Two upright posts of 80 x 40 mm box section carry the control cabinet of a driverless truck, and this piece joins them under the cabinet. Their inner faces, 80 mm wide, are 862 mm apart. The datum is the midpoint between the posts at the level of the cabinet's underside, which this piece should just reach. The cabinet weighs about 35 kg, and somebody may lean on it with 500 N. Leads come up inside the posts and leave them through 25 mm holes, 20 mm below the datum. They have to get into the cabinet unseen, through openings in its floor 330 mm to either side and 12 mm ahead of the posts' centre line. Each opening has a cable bush, 24 mm across, that stands 2 mm out below the floor. One is needed per truck, or 120 a year.

A closed tube does both jobs: it ties the posts together and hides the leads. I use 80 x 40 x 3 mm box section, lying flat. It is as wide as the post's face, and its axis then runs 20 mm below the cabinet, level with the holes in the posts. The leads pass straight from post to rail.

Even if the whole 850 N hung on the middle of the rail, with its ends free to turn, it would see 850 x 862 / 4 / 8,900 = 21 MPa, so plain S235 is ample.

The ends are sawn square to 862 mm and welded to the posts, which close them. Two 25 mm holes are drilled in the top wall only, under the openings in the cabinet's floor. The bottom stays closed, so no lead can hang out. Sawing, drilling and deburring are all it takes; the holes are deburred on the inside too, where the leads turn upward.

The part in CadQuery (millimetres):

```python
"""Cabinet rail. It runs along z, with its top at +y and the truck's front at -x; the origin is on its axis, 20 below the datum."""

import cadquery as cq

HALF = 425  # half the body's width
POST_X, TUBE_W, TUBE_H, TUBE_WALL, TUBE_R = 267, 80, 40, 3, 5
FOOT_T = 6
POST_Y = HALF + FOOT_T + TUBE_H / 2
TRUNK_AT = (255, 330)
WAY_D = 25
SIDES = (-1, 1)


def tube(wide, high, wall, radius, length):
    outer = cq.Workplane("XY").box(wide, high, length).edges("|Z").fillet(radius)
    inner = (
        cq.Workplane("XY")
        .box(wide - 2 * wall, high - 2 * wall, length)
        .edges("|Z")
        .fillet(max(radius - wall, 0.5))
    )
    return outer.cut(inner)


ways = (
    cq.Workplane("XZ")
    .pushPoints([(TRUNK_AT[0] - POST_X, s * TRUNK_AT[1]) for s in SIDES])
    .circle(WAY_D / 2)
    .extrude(-TUBE_H)
)

result = tube(TUBE_W, TUBE_H, TUBE_WALL, TUBE_R, 2 * POST_Y - TUBE_H).cut(ways)
```
